This piece collects the air from a suction fan and carries the fan's motor. 60,000 a year.

The datum is the flat duct cover that it stands on, at the inlet's centre. The impeller is 62 mm across, from 1 to 9.6 mm high, and turns clockwise from above at 24,000 rpm. Air must leave down an opening at x -38.3 to -25.8, y 3 to 23.5. Screw points are at (±29, ±34), for 2.9 mm screws.

The motor's base is 30 mm across, with an 8 mm pilot 2 mm long and three M3 threads on a 9 mm radius. Its shaft reaches 11.5 mm below the base and must end at 2 mm. Its lead, four cores side by side and 5.1 mm wide in all, leaves the base toward +y. The 28 mm rotor stands 16.5 mm above the base and needs cooling air and protection from loose wires. The outer case's roof is at 31.5 mm and could use a prop.

Two 5 mm hoses cross at y -21.5, 16 and 28.8 mm high. Two leads, 3.1 and 3.8 mm wide, pass at (-36, 12) and (-27, 12), 22.5 mm high. Hold them all.

The shaft sets the motor's seat at 11.5 + 2 = 13.5 mm. The roof inside is at 10.5 mm, which leaves 0.9 mm over the impeller and 3 mm of plastic under the motor for countersunk screws from below.

The chamber is a spiral. Its wall starts 2 mm from the impeller and opens clockwise to 8 mm, ending over the outlet. Such a shape, with its ribs and 60,000 a year, means moulding. ABS is stiff enough, since the housing itself doesn't spin.

A ring of 32 mm bore stands round the rotor. Five slots let cooling air in, and a wider gap passes the motor's lead. It ends 0.2 mm under the case's roof, so it props the roof when someone presses on it.

Two ribs with slots 4.9 mm wide at the mouth grip the 5 mm hoses. A third has slots of 3.3 and 4 mm for the leads. All of these open upward and the spiral opens downward, so the mould needs no slides.

CAD program (build123d, mm):

```python
"""Fan housing. Heights are measured from the window glass: the duct cover's top, the brief's datum, is at z 36."""

import math
from build123d import *

WALL, RIB, DRAFT, RIB_DRAFT, CORNER_R = 2, 1.4, 1, 0.6, 0.8
CLEAR_D = 3.2
TOP = 69.5
CEILING = TOP - WALL


def both_ends(places):
    """The given places, and the same turned half round the z axis."""
    return [*places, *[(-x, -y) for x, y in places]]


def polar(r, angle, about=(0, 0)):
    return about[0] + r * math.cos(math.radians(angle)), about[1] + r * math.sin(math.radians(angle))


DUCT_HALF_W = 22
LID_Z = 34
LID_TOP = LID_Z + WALL
FAN_SCREWS = both_ends([(29, 34), (-29, 34)])
CHIMNEY = (-38.3, -DUCT_HALF_W - WALL - 0.1, -8.5, 23.5)  # the shaft under the outlet: x from, x to, y from, y to
VOLUTE = [(33, 140), (34.5, 60), (36, -20), (37.5, -100), (39, -180)]  # radius, angle
TONGUE_Y, OUTLET_YS, FAN_TOP, FAN_SEAT = 21, (3, CHIMNEY[3]), 48.5, 49.5
FAN_PILOT_D = 8
FAN_BASE_D = 30
GUARD_D, GUARD_T, GUARD_TOP = FAN_BASE_D + 2, 1.6, CEILING - 0.2
HOSE_Y, FORK_XS, COMB_Y, SUPPLY_X, BATTERY_LEAD_X, WIRE_LOW = -21.5, (-8, 8), 12, -36, -27, 58.5  # where hoses and leads are held
FAN_MOTOR_HOLES = [polar(9, angle) for angle in (90, 210, 330)]
HOSE_D = 5
BASE = (Align.CENTER, Align.CENTER, Align.MIN)
CUT = Mode.SUBTRACT


def taper(height, draft=DRAFT):
    return abs(height) * math.tan(math.radians(draft))


def drafted(outline, z0, z1, draft=DRAFT, mode=Mode.ADD):
    """Extrudes an outline from z0 up or down to z1, narrowing by the draft."""
    solids = [Solid.extrude(face, (0, 0, z1 - z0)) for face in outline.faces()]
    if draft:
        neutral = Plane.XY if z1 > z0 else Plane.YX
        solids = [solid.draft(solid.faces().filter_by(Plane.XY, reverse=True), neutral, draft) for solid in solids]
    add([solid.moved(Pos(0, 0, z0)) for solid in solids], mode=mode)


def pocket(outline, z0, z1, draft=DRAFT, radius=CORNER_R):
    """Hollows an outline from z0 to its floor at z1, with the floor's corner rounded."""
    with BuildPart() as hollow:
        drafted(outline, z0, z1, draft)
        fillet(hollow.edges().group_by(Axis.Z)[-1 if z1 > z0 else 0], radius)
    add(hollow.part, mode=CUT)


def posts(places, d, z0, z1, draft=RIB_DRAFT, mode=Mode.ADD):
    """Round bosses or holes from z0 to z1: d across at z1, wider toward z0 by the draft."""
    radii = (d / 2 + taper(z1 - z0, draft), d / 2)[::1 if z1 > z0 else -1]
    with Locations(*[(x, y, min(z0, z1)) for x, y in places]):
        if draft:
            Cone(*radii, abs(z1 - z0), align=BASE, mode=mode)
        else:
            Cylinder(d / 2, abs(z1 - z0), align=BASE, mode=mode)


def holes(places, d, z0, z1):
    posts(places, d, z0, z1, 0, CUT)


def lead_in(places, d, z, way=-1, size=0.4):
    """Chamfers the mouths of holes that run from z down (-1) or up (1)."""
    posts(places, d, z, z + way * size, 45, CUT)


def bars(places, length, width, radius=0):
    """Rectangles at (x, y, turn)."""
    with BuildSketch() as sketch:
        with Locations(*[Pos(x, y) * Rot(0, 0, turn) for x, y, turn in places]):
            RectangleRounded(length, width, radius) if radius else Rectangle(length, width)
    return sketch.sketch


def rays(count, r0, r1, width, turn=0, about=(0, 0)):
    """Radial bars, evenly spaced."""
    angles = [turn + 360 * k / count for k in range(count)]
    return bars([(*polar((r0 + r1) / 2, angle, about), angle) for angle in angles], r1 - r0, width)


def volute(grow=0):
    """The fan's spiral, which opens clockwise and ends over the chimney."""
    end = OUTLET_YS[1] + grow
    y = end if grow else TONGUE_Y
    tongue = (-math.sqrt((VOLUTE[0][0] + grow) ** 2 - y ** 2), y)
    a, b, c, d = (polar(r + grow, angle) for r, angle in VOLUTE[1:])
    with BuildSketch() as sketch:
        with BuildLine():
            ThreePointArc(tongue, a, b)
            ThreePointArc(b, c, d)
            Polyline(d, (d[0], end), *[(tongue[0], end)] * (y < end), tongue)
        make_face()
        fillet(sketch.vertices().sort_by_distance((d[0], end))[0], 1 + grow)
        if y < end:
            fillet(sketch.vertices().sort_by_distance(tongue)[0], 0.6)
    return sketch.sketch


roof = FAN_TOP - WALL
with BuildPart() as housing:
    drafted(volute(WALL), LID_TOP, FAN_TOP)
    with BuildSketch(Plane.XY.offset(LID_TOP)):
        for x, y in FAN_SCREWS:
            SlotCenterPoint((0.88 * x, 0.88 * y), (x, y), 7.6)
    extrude(amount=WALL)
    pocket(volute(), LID_TOP, roof, radius=0.5)
    holes(FAN_SCREWS, CLEAR_D, LID_TOP, LID_TOP + WALL)
    # A guard round the rotor, slotted for cooling air and the motor's lead, which also props the top cover
    posts([(0, 0)], GUARD_D + 2 * GUARD_T - 0.4, FAN_TOP, GUARD_TOP)
    drafted(bars([(x, HOSE_Y + 2.6, 90) for x in FORK_XS], 16, RIB + 0.3), FAN_TOP, GUARD_TOP, RIB_DRAFT)
    posts([(0, 0)], GUARD_D, GUARD_TOP, FAN_SEAT, mode=CUT)
    drafted(rays(6, GUARD_D / 2 - 1, GUARD_D / 2 + 3, 2.4, 30), GUARD_TOP, FAN_SEAT + 4, RIB_DRAFT, CUT)
    drafted(bars([(0, GUARD_D / 2, 0)], 6.4, 8), GUARD_TOP, FAN_SEAT, RIB_DRAFT, CUT)
    # Forks grip the two hoses that cross it, and a comb the leads of supply and battery
    drafted(bars([(x, HOSE_Y, 0) for x in FORK_XS], 3, HOSE_D - 0.1), GUARD_TOP, FAN_TOP + 0.5, RIB_DRAFT, CUT)
    drafted(bars([((SUPPLY_X + BATTERY_LEAD_X) / 2, COMB_Y, 0)], 17, RIB + 0.2), FAN_TOP, WIRE_LOW + 4, RIB_DRAFT)
    for x, width in ((SUPPLY_X, 3.3), (BATTERY_LEAD_X, 4)):
        drafted(bars([(x, COMB_Y, 0)], width, 3), WIRE_LOW + 4, WIRE_LOW - 1, RIB_DRAFT, CUT)
    holes([(0, 0)], FAN_PILOT_D + 0.1, roof, FAN_SEAT)
    holes(FAN_MOTOR_HOLES, CLEAR_D, roof, FAN_SEAT)
    lead_in(FAN_MOTOR_HOLES, CLEAR_D, roof, 1, 1.78)

result = housing.part
```
